Copper coils lie in the slots of a laminated stator and must be insulated from the steel. The motor runs from a 200 V drive.

- Slot, measured from the motor's axis: 3.4 mm wide at radius 40, widening to 5.6 mm at radius 52.5, with 2.5 mm corners at the bottom. Its mouth is 2 mm wide.
- The stack is 50 mm long. Coils run straight for 3 mm beyond each end before they bend.
- A wedge closes the slot from radius 40 to 41.7; wire starts at 41.8.
- Needs about 2 mm of creepage from wire to steel, at the mouth and at both ends.
- Insulation class F; varnished in place afterwards.
- 36 slots a motor, 216,000 pieces a year.

The liner must insulate while taking little room from the copper. PET film 0.25 mm thick does this, in a class F grade faced with aramid paper. It is cut from strip and folded hot over a mandrel, so it keeps the slot's shape and stays put while the coils go in.

It is a single channel that follows the bottom corners at 2.5 mm and both tooth flanks. The legs run right up to radius 40, past the wedge. There the film's edge meets the steel lips beside the mouth, so a surface path from the first wire at 41.8 to bare steel climbs 1.8 mm. That only just passes as about 2 mm, with nothing to spare.

The length is 54 mm, so 2 mm stand out at each end of the stack. With the film's edge, that gives 2.25 mm of creepage there, and the liner ends 1 mm before the coils start to bend.

The model, in OpenSCAD:

```openscad
// Slot liner. Drawn from the slot's bottom, with its legs toward -x.

$fn = 144;

LAMINATION_T = 0.5;
LAMINATIONS = 100;
STACK_L = LAMINATION_T * LAMINATIONS;
SLOTS = 36;
TOOTH_W = 3.6;
SLOT_LIP = 40;
SLOT_BOTTOM = 52.5;
SLOT_R = 2.5;
SLOT_ANGLE = 360 / SLOTS;
LINER_T = 0.25;
LINER_L = STACK_L + 4;

// Half a slot's width at radius r, between parallel teeth.
function slot_half(r, less = 0) =
    r * tan(SLOT_ANGLE / 2) - (TOOTH_W / 2 + less) / cos(SLOT_ANGLE / 2);

// A slot from radius lip to radius bottom, with its bottom corners rounded.
module slot(lip, bottom, r, less = 0) {
    lip_half = slot_half(lip, less);
    corner_y = slot_half(bottom, less) - r / tan(45 - SLOT_ANGLE / 4);

    translate([-SLOT_BOTTOM, 0])
        hull() {
            polygon([[lip, -lip_half], [bottom - r, 0], [lip, lip_half]]);
            for (side = [-1, 1])
                translate([bottom - r, side * corner_y])
                    circle(r);
        }
}

floor_r = SLOT_BOTTOM - LINER_T;

linear_extrude(LINER_L, center = true)
    difference() {
        slot(SLOT_LIP, SLOT_BOTTOM, SLOT_R);
        slot(SLOT_LIP - 1, floor_r, SLOT_R - LINER_T, LINER_T);
    }
```
